- Front or rear member of the frame that holds a pipe rack on a mobile robot. Two a robot, so 600 a year.
- Datum: middle of its length, x along it, mm.
- On top: two post feet, each a plate 68 × 34 centred at x ±165, with M6 screws at x ±140 and ±190. Customers rebuild the rack, so the feet must be able to move.
- Inner side: two lengthwise members, 30 × 30, butt against it at x ±157. Corner brackets hold them, each with an M6 screw at x ±123, at mid-height.
- Below: flat plates under both ends.
- Load from each post: 75 N down, and 11 N m when someone pushes the rack's top along the rail.
- Room: the lid below is 450 wide.

Feet that can move call for a slot rather than drilled holes, so this is a length of 30 × 30 mm slotted profile in 6063-T6. It matches the members that butt against it. The sliding nuts go in from the ends, and the only machining is one saw cut at each end. The saw leaves sharp edges, and customers' hands meet them when they slide nuts in, so both ends are then brushed by hand to a 0.3 mm edge break, slot mouths included. The program notes this break but doesn't draw it.

The length follows from the feet. Their plates reach 165 + 34 = 199 mm, so the rail is 400 mm long and supports them over their whole length, inside the lid's 450 mm. Across the rail, the 34 mm plates overhang its 30 mm by 2 mm on each side, which does no harm.

Each post stands over the plates below the rail's ends, so its weight hardly bends the rail. The push matters more. 11 N m over screws 50 mm apart pulls one nut with 220 N. A 16 mm long nut bears on two lips 2.1 mm thick, which see 220/67 = 3.3 MPa in shear. Bending loads them more: the nut is also 16 mm wide and presses on each lip with 110 N, about 2.2 mm from its root, which gives 110 × 2.2 × 6/(16 × 2.1²) = 21 MPa. 6063-T6 yields at about 170 MPa, so the lips hold.

All four sides have the same 8.2 mm slot, so the rail can be fitted any way round, front or rear.

The part in FreeCAD (millimetres):

```python
"""Cross rail. It is drawn along z, which is the brief's x; the origin is the middle of its length."""

import FreeCAD as App
import Part
from FreeCAD import Vector

RAIL = 30
RAIL_LENGTH = 400
RAIL_SLOT, RAIL_LIP, RAIL_CHAMBER, RAIL_CORE, RAIL_BORE = 8.2, 2.1, 16.5, 12, 6.8  # 30 x 30 profile, slot 8

lip, chamber, floor = RAIL / 2 - RAIL_LIP, RAIL_CHAMBER / 2, RAIL_CORE / 2
half = [(chamber - 4, floor), (chamber, floor + 4), (chamber, lip), (RAIL_SLOT / 2, lip), (RAIL_SLOT / 2, RAIL)]
bottom = -RAIL_LENGTH / 2

# sawn ends are brushed by hand to a 0.3 edge break; not drawn
rail = Part.makeBox(RAIL, RAIL, RAIL_LENGTH, Vector(-RAIL / 2, -RAIL / 2, bottom))
rail = rail.makeFillet(2, [e for e in rail.Edges if e.BoundBox.ZLength > RAIL_LENGTH / 2])

points = [Vector(x, y, bottom) for x, y in half + [(-x, y) for x, y in half[::-1]]]
slot = Part.Face(Part.makePolygon(points + points[:1])).extrude(Vector(0, 0, RAIL_LENGTH))
cuts = [slot.rotated(Vector(0, 0, 0), Vector(0, 0, 1), angle) for angle in (0, 90, 180, 270)]

cuts.append(Part.makeCylinder(RAIL_BORE / 2, RAIL_LENGTH, Vector(0, 0, bottom)))
for x in (-23.2 / 2, 23.2 / 2):
    for y in (-23.2 / 2, 23.2 / 2):
        cuts.append(Part.makeCylinder(1.6, RAIL_LENGTH, Vector(x, y, bottom)))

result = rail.cut(cuts).removeSplitter()
Part.show(result)
```
